Four supports carry the lamp tower's base plate above a robot's steel frame.

- Foot: a 3 mm mild steel tab with a 10.3 mm hole; the support is fixed to it for good.
- Head: the plate's underside lies 111 mm above the tab's upper face. An M8 × 20 screw comes down through the 6 mm plate and is undone whenever the tower comes off.
- On the way up it passes a 34 mm hole in a sheet that lies on the tab.
- A strap at the tower's top loads a support with as much as 500 N, up or down, and 50 N sideways at its head.
- Painted with the frame; the head's thread stays clean.
- 200 a year.

Each post is turned from 20 mm S235 bar, which welds to the tab without trouble. 50 N at 111 mm bends it with 5.6 N m, or 5,600/785 = 7 MPa, so strength doesn't set the diameter. It leaves 6 mm of metal round the M8 thread and 7 mm of room in the sheet's hole.

A 10 mm spigot drops into the tab and places the post for welding. It is 2.5 mm long and ends 0.5 mm short of the tab's underside. The shoulder above it sets the height, so all four heads lie level if the tabs do.

The screw reaches 20 − 6 = 14 mm into the post. The thread is 16 mm deep, with core hole beyond it for the tap. The edges of the head and of the spigot's tip are broken by 0.5 mm.

The model, in CadQuery:

```python
"""Deck post."""

from math import radians, tan
import cadquery as cq

PITCH = {3: 0.5, 4: 0.7, 5: 0.8, 6: 1, 8: 1.25}
LEAD_IN = 0.5
DECK_Z = 424
SKIN = 2
HOOD_Z = DECK_Z - SKIN
WEB = 3
FRAME_TOP = 303
POST_D = 20
POST_SPIGOT = 10
POST_THREAD = 16
TOWER_PLATE_T = 6
TOWER_PLATE_Z = HOOD_Z - SKIN


def blind_thread(body, places, d, depth):
    """Blind tapped holes: the thread, three pitches of core hole and the drill's point."""
    core, deep = (d - PITCH[d]) / 2, depth + 3 * PITCH[d]
    hole = section((0, 0), (d / 2, 0), (d / 2, -depth), (core, -depth), (core, -deep),
                   (0, -deep - core / tan(radians(59)))).revolve(360, (0, 0, 0), (0, 1, 0))
    for at in places:
        body = body.cut(hole.translate(at))
    return body


def section(*corners):
    """Half the section of a round piece, through (radius, z) corners, to revolve about z."""
    return cq.Workplane("XZ").polyline(corners).close()


POST_L = TOWER_PLATE_Z - TOWER_PLATE_T - FRAME_TOP


def make_deck_post():
    post, spigot, foot = POST_D / 2, POST_SPIGOT / 2, LEAD_IN - WEB
    pillar = section((0, foot), (spigot - LEAD_IN, foot), (spigot, foot + LEAD_IN), (spigot, 0), (post, 0), (post, POST_L - LEAD_IN),
                     (post - LEAD_IN, POST_L), (0, POST_L)).revolve(360, (0, 0, 0), (0, 1, 0))
    return blind_thread(pillar, [(0, 0, POST_L)], 8, POST_THREAD)


result = make_deck_post()
```
